A thin steel tube, 22 mm outside and 20 mm inside, guides seven leads and hoses through the forearm joint of an industrial arm. This part holds the tube's front end in the gear's output, so that tube and wrist turn together, and protects the leads from the tube's edge. The output has a 25 mm bore, 11 mm deep from its front face. Against that face lies the wrist's wall, 9.5 mm thick, with a 28 mm hole and a recess 31.2 mm wide and 2 mm deep facing the gear. Plugs of 10 × 8 mm must pass, and the leads twist here at every move. 2,000 a year.

Acetal is kind to cables and springy enough to grip a tube. The fits are close and the part is small and round, so it is turned from bar.

The tube presses into a 21.9 mm bore, 0.1 mm tight, as far as a lip. The lip's opening is 19.6 mm, so it covers the steel edge by 0.2 mm all round and still passes the plugs. Pressing in the tube swells the bush. I therefore turn its 10 mm long pilot to 24.87 mm, and it grows to a sliding fit in the 25 mm bore.

A collar 31 mm across and 2 mm thick is trapped in the wrist's recess, and needs no screw. Beyond it a 27 mm nose lines the hole and stands 2.5 mm past the wall. Its mouth flares by 2.5 mm over the last 6 mm, to ease the twisting leads on their way out. Left plain, two corners would be sharp where the leads can rub: the lip's rear edge, which stands 0.2 mm proud of the tube's bore, and the rim where the flare meets the end face. I therefore round the rim by 0.5 mm, and the lip's edge by 0.2 mm. A larger radius there would uncover the tube's steel edge.

CAD program (CadQuery, mm):

```python
"""Axis 4 tube bush."""

import math
import cadquery as cq

LEAD = 0.5
SLIDE = 0.03
REDUCER_HOLLOW = 25  # bore through the reducer of axis 4
CABLE_TUBE = {1: (40, 36, 54, 12), 4: (22, 20, 31, 12)}  # outside, bore, collar, and the nose that lines the next link's wall
BUSH_L, BUSH_FIT, BUSH_LIP, BUSH_MOUTH = 10, 0.1, 0.2, (2.5, 6)  # length in the output, and grip on the tube; the mouth's flare and length
BUSH_RIM_R = 0.5  # of the mouth's rim; the lip's rear edge is rounded by the lip's own height, so that it still covers the tube's edge
TUBE_COLLAR_T = 2
WRIST_BORE = 28


def eased(profile, *corners, size=LEAD):
    """A half section (r, z) with those corners chamfered."""
    points = []
    for k, p in enumerate(profile):
        ends = (profile[k - 1], profile[(k + 1) % len(profile)]) if k in corners else ()
        points += [tuple(a + (b - a) * size / math.dist(p, q) for a, b in zip(p, q)) for q in ends] or [p]
    return points


def turned(profile, *blends):
    """The body that a half section (r, z) sweeps round z; a blend is a corner and its radius."""
    section = cq.Sketch().polygon([*profile, profile[0]])
    for corner, radius in blends:
        section = section.vertices(cq.selectors.NearestToPointSelector((*corner, 0))).fillet(radius).reset()
    return cq.Workplane("XZ").placeSketch(section).revolve(360, (0, 0, 0), (0, 1, 0))


def tube_bush_section():
    """From the face of the output of axis 4; the wrist shuts its collar in. Its pilot swells to a sliding fit when the tube is pressed in."""
    (od, bore_d, collar, nose), (flare, mouth) = CABLE_TUBE[4], BUSH_MOUTH
    lip, grip, pilot_r, nose_r = bore_d / 2 - BUSH_LIP, (od - BUSH_FIT) / 2, (REDUCER_HOLLOW - SLIDE - BUSH_FIT) / 2, WRIST_BORE / 2 - 0.5
    return eased([(lip + flare, nose), (nose_r, nose), (nose_r, TUBE_COLLAR_T), (collar / 2, TUBE_COLLAR_T), (collar / 2, 0), (pilot_r, 0), (pilot_r, -BUSH_L),
                  (grip, -BUSH_L), (grip, TUBE_COLLAR_T), (lip, TUBE_COLLAR_T), (lip, nose - mouth)], 1, 6, 7, size=0.4)


lip_r = CABLE_TUBE[4][1] / 2 - BUSH_LIP
# the two corners that the leads rub on: the lip's rear edge and the mouth's rim
result = turned(tube_bush_section(), ((lip_r, TUBE_COLLAR_T), BUSH_LIP), ((lip_r + BUSH_MOUTH[0], CABLE_TUBE[4][3]), BUSH_RIM_R))
```
